- Guides one end of a small air piston and keeps its steel yokes off the cylinder wall.
- Runs in a 10 mm drawn stainless bore at up to 500 mm/s, on unlubricated air.
- Sits on an 8.1 mm seat, 2.6 mm long, between a steel yoke and a 9.5 mm shoulder. It is slipped on before the yoke closes the seat.
- The yokes are 9.4 mm across and may shift 0.05 mm on their shaft.
- Load: the side pull of the piston's magnets. No thrust.
- -10 to 60 °C, without jamming when hot.
- 20,000 a year.

Dry sliding on stainless steel suits acetal, and at this quantity a plain ring is best moulded. The open seat lets it stay a closed ring with no split.

The outside is 9.85 mm, 0.15 mm under the bore. From 20 to 60 °C acetal grows by about 0.04 mm on this diameter, so the band still runs free. The 8.15 mm bore slips over the seat with 0.05 mm of play. Together these let the piston drop 0.1 mm off centre; with 0.05 mm more for a shifted yoke, 0.15 mm of the yoke's 0.3 mm clearance remains.

At 2.4 mm long it has 0.2 mm of end play, so the yoke clamps on the piston's metal face and never on plastic. One outer edge has a 0.3 mm chamfer.

The model, in build123d:

```python
"""Wear band."""

from build123d import *

MOUTH = 0.3  # lead-in chamfer on one outer edge
BAND_D, BAND_SEAT_D, BAND_L = 9.85, 8.1, 2.6


def plain_ring(outside, bore, thickness, edge=0):
    with BuildPart() as ring:
        with BuildSketch():
            Circle(outside / 2)
            Circle(bore / 2, mode=Mode.SUBTRACT)
        extrude(amount=thickness)
        if edge:
            chamfer(ring.edges().filter_by(GeomType.CIRCLE), edge)
    return ring.part


with BuildPart() as band:
    add(plain_ring(BAND_D, BAND_SEAT_D + 0.05, BAND_L - 0.2))
    chamfer(band.edges().filter_by(GeomType.CIRCLE).group_by(SortBy.RADIUS)[-1].sort_by(Axis.Z)[-1], MOUTH)

result = band.part
```
